This is the earthed skin of a 24 kV elbow, through which insulation is injected afterwards. From the crossing of bushing and cable axes, the bushing's shoulder is 80 mm out, with its 48.5 mm collar beyond; the live core is 28 mm across along the cable and 36.4 mm round the bushing axis, 32 to 37 mm out, and 125 kV must hold. A 54 mm cone spigot enters the leg 93 to 101 mm down; opposite the bushing, 67 mm down, a 25 mm insulating post ends 41 mm out under a snap-on cap, bore 28.5 mm, with a 0.8 mm groove 36.5 to 38 mm out. A 4 mm steel eye plate spans 29 to 60 mm behind and takes 1300 N, with an M6 screw on its end; an M3 screw, 30 mm towards the bushing and 111 mm down, joins the cone's earthing tab. Width: 70 mm at most.

The skin must conduct, stretch over the collar and bond to the insulation, so I injection-mould conductive EPDM round the eye plate.

The head is 62 mm across with a 2.5 mm wall, which leaves 9.9 mm of insulation at the live core's widest point. Inside, the edges where head, leg, test post and filling port meet are rounded by 3 mm or more so that they don't crowd the field. The cuff's bore is 47.5 mm, 1 mm under the collar. The 57 mm head core has to leave through it, a 20% stretch.

The leg's end is bored 53 mm, 1 mm tight on the spigot, with a raised ring outside. The cap's neck is 30 mm across with a 0.8 mm bead. Two grooves vent the cap, and a 0.4 mm step at the neck's foot seals its mouth. A stub on the head lets the insulation in. Rubber covers the eye plate except at the hole's corners, where the mould grips it, and at a 6 mm dimple for the M6 screw. A 4 mm leaf takes the earthing screw.

The model, in CadQuery:

```python
"""Outer screen."""

from math import cos, radians, sin
import cadquery as cq

BUSHING_COLLAR_D = 48.5
CUFF_GRIP = 1
CUFF_BORE_R = (BUSHING_COLLAR_D - CUFF_GRIP) / 2
MOUTH_X = -89
WALL = 2.5
CUFF_R, HEAD_R, BACK_R = 26.8, 31, 29
LEG_R, BELLY_R, BELLY_Y = 28, 29, -35
FLARE_X, SHOULDER_X, TAPER_X, WAIST_X, BACK_X = -66, -55, -40, -2, 33
GROOVE_X, GROOVE_W, GROOVE_DEPTH = -50, 2.5, 0.8
RIM_BLEND, EDGE_BLEND, CORNER_BLEND, SHOULDER_BLEND, FLARE_BLEND, LONG_BLEND = 0.6, 1, 2, 6, 15, 150
RING_Y, RING_W, RING_R = -101, 3.5, 29.2
PANEL_Y, PANEL_W, PANEL_L, RELIEF = -68, 17, 50, 0.6
STUB_X, STUB_ANGLE, STUB_L, STUB_R, STUB_RIM_R, STUB_RIM_W = -8, 30, 43, 8.5, 10, 2
PORT_X, PORT_Y, PORT_R = 12, 40, 2.5  # the insulation is injected through the stub and trimmed just proud
ROOM_X, ROOM_BLEND, LEG_BORE_R, HOLE_BLEND = 26.5, 6, 26, 3  # inside of the back wall and the leg
EYE_X, EYE_W, EYE_T, EYE_CORNER_X, EYE_TOP_W = 61, 38, 11, 50, 26
EYE_ROOT_X, EYE_HOLE_X, EYE_HOLE_R, RIDGE_R, RIDGE_T = 37, 44, 9.5, 8.7, 3
PAD_X, PAD_L, PAD_W, PAD_BLEND = 35.5, 48, 22, 8
DIMPLE_R = 3  # the bail's M6 screw seats here on the steel
CORE_T, CORE_COVER, CORE_FOOT_X, CORE_FOOT_L, CORE_FOOT_W = 4, 1, ROOM_X + WALL, 4.5, 45
CORE_BRIDGE = 2.5  # rubber that runs through the window and straps the foot down
CORE_HOLE_R = RIDGE_R + CORE_COVER
LAND_X, LAND_Y, LAND_RAMP = 38.5, 7, 2.5  # bare in the hole's corners, where the mould grips the steel
CONE_R = 27
THROAT_R = 14.2
LAP_Y, LAP_GRIP, LAP_BLEND, SEAM_Y, SEAM_R = -93, 0.5, 0.3, -94.5, 25.5  # tight spigot, its tip tucked behind a lip of the leg
LAP_R = CONE_R - LAP_GRIP
CABLE_BORE_R = 9.75
RUN_IN_Y, RUN_OUT_Y, RUN_BLEND, COLLAR_Y = -91, -157, 20, -167  # stress cone; the cable's screen ends at the collar
EAR_X, EAR_Y, EAR_R, EAR_T, EAR_HOLE_D = -30, -111, 7, 8, 3.2
EAR_ROOT_Y, EAR_SLOPE_Y, EAR_BLEND = -101.5, -107, 6.5
LEAF_RISE = 3.5  # the ear's lower leaf hangs from the ring
TEST_Y, BOSS_R, BOSS_X = -67, 19.5, 32
NECK_R, NECK_X, LEAD_IN, POST_R = 15, 41, 1.3, 12.5
BEAD_X, BEAD_L, BEAD_H = 36.5, 1.5, 0.8
VENT_W, VENT_DEPTH, VENT_SEAL = 1.5, 1.1, 1.5  # two grooves let the air out until the cap is all but home
STEP_H, STEP_L = 0.4, 1.2  # the cap's mouth flares as it stretches, and seals on this step below the vents
LIP_R = 18.2
TEST_PLANE = cq.Plane((0, TEST_Y, 0), (1, 0, 0), (0, 0, 1))
STUB_PLANE = cq.Plane((STUB_X, 0, 0), (sin(radians(STUB_ANGLE)), cos(radians(STUB_ANGLE)), 0), (0, 0, 1))


def outline(points):
    """A face through corners (x, y) or rounded corners (x, y, radius)."""
    corners = [p[:2] for p in points]
    face = cq.Sketch().polygon(corners + corners[:1])
    for x, y, radius in (p for p in points if len(p) == 3):
        face = face.reset().vertices(cq.selectors.NearestToPointSelector((x, y, 0))).fillet(radius)
    return face.reset()


def plate(points, thickness):
    """An outline extruded evenly about the XY plane."""
    return cq.Workplane("XY", origin=(0, 0, -thickness / 2)).placeSketch(outline(points)).extrude(thickness)


def turned(points, axis, plane="XY"):
    """A half section revolved about an axis."""
    return cq.Workplane(plane).placeSketch(outline(points)).revolve(360, (0, 0, 0), axis)


def on_pin_axis(*points):
    return turned(points, (1, 0, 0))


def on_cable_axis(*points):
    return turned(points, (0, 1, 0))


def on_test_axis(*points):
    return turned(points, (1, 0, 0), TEST_PLANE)


def on_stub_axis(*points):
    return turned(points, (1, 0, 0), STUB_PLANE)


def both_sides(points):
    return points + [(x, -y, *radius) for x, y, *radius in reversed(points)]


def head_room():
    return on_pin_axis((MOUTH_X, 0), (MOUTH_X, CUFF_BORE_R), (FLARE_X + 1, CUFF_BORE_R, FLARE_BLEND),
                       (SHOULDER_X + 1, HEAD_R - WALL, SHOULDER_BLEND), (TAPER_X, HEAD_R - WALL, LONG_BLEND),
                       (WAIST_X, BACK_R - WALL, LONG_BLEND), (ROOM_X, BACK_R - WALL, ROOM_BLEND), (ROOM_X, 0))


def leg_room():
    """The stress cone leaves both the leg's bore and the cable on a tangent."""
    return on_cable_axis((0, 0), (LEG_BORE_R, 0), (LEG_BORE_R, RUN_IN_Y, RUN_BLEND),
                         (CABLE_BORE_R, RUN_OUT_Y, RUN_BLEND), (CABLE_BORE_R, COLLAR_Y), (0, COLLAR_Y))


def post_room():
    return on_test_axis((0, 0), (0, POST_R), (NECK_X, POST_R), (NECK_X, 0))


def port_room():
    """Long and narrow, so that the field dies out before the stub's face."""
    return on_cable_axis((0, 0), (PORT_R, 0), (PORT_R, PORT_Y), (0, PORT_Y)).translate((PORT_X, 0, 0))


def elbow_room():
    """Head, leg, test point and port, blended so that no edge of the screen crowds the field."""
    room = head_room().union(leg_room()).edges("%BSPLINE").fillet(CORNER_BLEND + WALL)
    post_mouth = cq.selectors.BoxSelector(
        (LEG_BORE_R - 5, TEST_Y - POST_R - 2, -POST_R - 2),
        (LEG_BORE_R + 2, TEST_Y + POST_R + 2, POST_R + 2), boundingbox=True)
    room = room.union(post_room()).edges(post_mouth).fillet(HOLE_BLEND)
    port_mouth = cq.selectors.BoxSelector(
        (PORT_X - PORT_R - 1, BACK_R - WALL - 2, -PORT_R - 1),
        (PORT_X + PORT_R + 1, BACK_R - WALL + 2, PORT_R + 1), boundingbox=True)
    return room.union(port_room()).edges(port_mouth).fillet(HOLE_BLEND)


def lap():
    """The spigot's tip, or the groove for it. The leg's lip points with the insulation's flow and leaves the inside flush."""
    return [(0, SEAM_Y), (SEAM_R, SEAM_Y), (LAP_R, LAP_Y, LAP_BLEND)]


def lap_room():
    return on_cable_axis(*lap(), (LAP_R, RING_Y + LEAD_IN), (CONE_R, RING_Y), (0, RING_Y))


def eye_hole(r):
    return both_sides([(EYE_ROOT_X, r, CORNER_BLEND), (EYE_HOLE_X + r, r, r - 0.5)])


CORE_OUTLINE = both_sides([
    (CORE_FOOT_X, CORE_FOOT_W / 2, CORE_T / 2), (CORE_FOOT_X + CORE_FOOT_L, CORE_FOOT_W / 2, CORE_T / 2),
    (CORE_FOOT_X + CORE_FOOT_L, EYE_W / 2 - CORE_COVER, CORNER_BLEND), (EYE_CORNER_X - CORE_COVER / 2, EYE_W / 2 - CORE_COVER, CORE_T),
    (EYE_X - CORE_COVER, EYE_TOP_W / 2 - CORE_COVER, CORE_T)])
CORE_WINDOW = both_sides([
    (EYE_ROOT_X - CORE_BRIDGE, LAND_Y, CORNER_BLEND), (LAND_X, LAND_Y, CORNER_BLEND),
    (LAND_X + LAND_RAMP, CORE_HOLE_R, CORNER_BLEND), (EYE_HOLE_X + CORE_HOLE_R, CORE_HOLE_R, CORE_HOLE_R - 0.5)])


def make_eye_core():
    return plate(CORE_OUTLINE, CORE_T).cut(plate(CORE_WINDOW, CORE_T))


def ear(rise=0):
    root_y = EAR_ROOT_Y + rise
    body = plate([(-THROAT_R, root_y), (1 - CONE_R, root_y, CORNER_BLEND), (EAR_X - EAR_R, EAR_SLOPE_Y, EAR_BLEND),
                  (EAR_X - EAR_R, EAR_Y - EAR_R, EAR_BLEND), (-THROAT_R, EAR_Y - EAR_R)], EAR_T)
    hole = cq.Workplane("XY", origin=(EAR_X, EAR_Y, -EAR_T)).circle(EAR_HOLE_D / 2).extrude(2 * EAR_T)
    return body.faces("|Z").edges().fillet(EDGE_BLEND).cut(hole)


def leaf_room():
    """The ear's lower leaf is part of the outer screen and the rest part of the cone, so that the screw earths both."""
    return (cq.Workplane("XY", origin=(-CONE_R - 2 * EAR_R, EAR_Y, -EAR_T))
            .box(2 * EAR_R, 4 * EAR_R, EAR_T, centered=(False, True, False)))


def screen_outside():
    panel = (
        cq.Workplane("XY", origin=(0, PANEL_Y, 0))
        .rect(PANEL_W, PANEL_L)
        .extrude(HEAD_R)
        .edges("|Z")
        .fillet(CORNER_BLEND)
        .intersect(on_cable_axis((0, BELLY_Y), (BELLY_R + RELIEF, BELLY_Y), (LEG_R + RELIEF, RING_Y), (0, RING_Y)))
    )

    ridge = plate(eye_hole(EYE_HOLE_R), RIDGE_T).cut(plate(eye_hole(RIDGE_R), RIDGE_T))
    dimple = cq.Workplane("YZ", origin=(EYE_X, 0, 0)).circle(DIMPLE_R).extrude(-CORE_COVER)
    eye = (
        plate(both_sides([(ROOM_X, EYE_W / 2), (EYE_CORNER_X, EYE_W / 2, CORNER_BLEND), (EYE_X, EYE_TOP_W / 2, CORNER_BLEND)]), EYE_T)
        .cut(plate(eye_hole(EYE_HOLE_R), EYE_T))
        .faces("|Z")
        .edges()
        .fillet(EDGE_BLEND)
        .union(ridge)
        .cut(dimple)
    )

    head = on_pin_axis((MOUTH_X, 0), (MOUTH_X, CUFF_R, RIM_BLEND), (FLARE_X, CUFF_R, FLARE_BLEND), (SHOULDER_X, HEAD_R, SHOULDER_BLEND),
                       (TAPER_X, HEAD_R, LONG_BLEND), (WAIST_X, BACK_R, LONG_BLEND), (BACK_X, BACK_R, CORNER_BLEND), (BACK_X, 0))
    leg = on_cable_axis((0, 0), (LEG_R, 0), (BELLY_R, BELLY_Y, LONG_BLEND), (LEG_R, RING_Y + RING_W),
                        (RING_R, RING_Y + RING_W, EDGE_BLEND), (RING_R, RING_Y, EDGE_BLEND), (0, RING_Y))
    boss = on_test_axis((0, 0), (0, BOSS_R), (BOSS_X, BOSS_R, RIM_BLEND), (BOSS_X, NECK_R + STEP_H),
                        (BOSS_X + STEP_L, NECK_R + STEP_H), (BOSS_X + STEP_L + LEAD_IN, NECK_R), *neck(NECK_R),
                        (NECK_X - 2 * LEAD_IN, NECK_R), (NECK_X, NECK_R - LEAD_IN), (NECK_X, 0))
    body = head.union(leg).union(boss).edges("%BSPLINE").fillet(CORNER_BLEND)  # where head, leg and boss meet

    groove = (
        cq.Workplane("YZ", origin=(GROOVE_X - GROOVE_W / 2, 0, 0))
        .circle(HEAD_R + 1)
        .circle(HEAD_R - GROOVE_DEPTH)
        .extrude(GROOVE_W)
    )
    stub = on_stub_axis((LIP_R, 0), (LIP_R, STUB_R), (STUB_L - STUB_RIM_W, STUB_R), (STUB_L - STUB_RIM_W, STUB_RIM_R, RIM_BLEND),
                        (STUB_L, STUB_RIM_R, RIM_BLEND), (STUB_L, 0))
    pad = (
        cq.Workplane("YZ", origin=(BACK_X, 0, 0))
        .rect(PAD_L, PAD_W)
        .extrude(PAD_X - BACK_X)
        .edges("|X")
        .fillet(PAD_BLEND)
    )
    vent_z = NECK_R - VENT_DEPTH + WALL / 2
    vents = (
        cq.Workplane("YZ", origin=(BOSS_X + VENT_SEAL, TEST_Y, 0))
        .pushPoints([(0, vent_z), (0, -vent_z)])
        .rect(VENT_W, WALL)
        .extrude(NECK_X - BOSS_X)
    )
    leaf = ear(LEAF_RISE).intersect(leaf_room())
    return body.cut(groove).union(stub).union(pad).cut(vents).union(eye).union(panel).union(leaf)


def neck(r):
    """The test point's neck with its snap bead, or the cap's bore with the groove for it."""
    return [(BEAD_X, r), (BEAD_X + 0.2, r + BEAD_H), (BEAD_X + 0.5, r + BEAD_H), (BEAD_X + BEAD_L, r)]


screen = screen_outside()
for room in (elbow_room(), lap_room(), make_eye_core()):
    screen = screen.cut(room)

result = screen
```
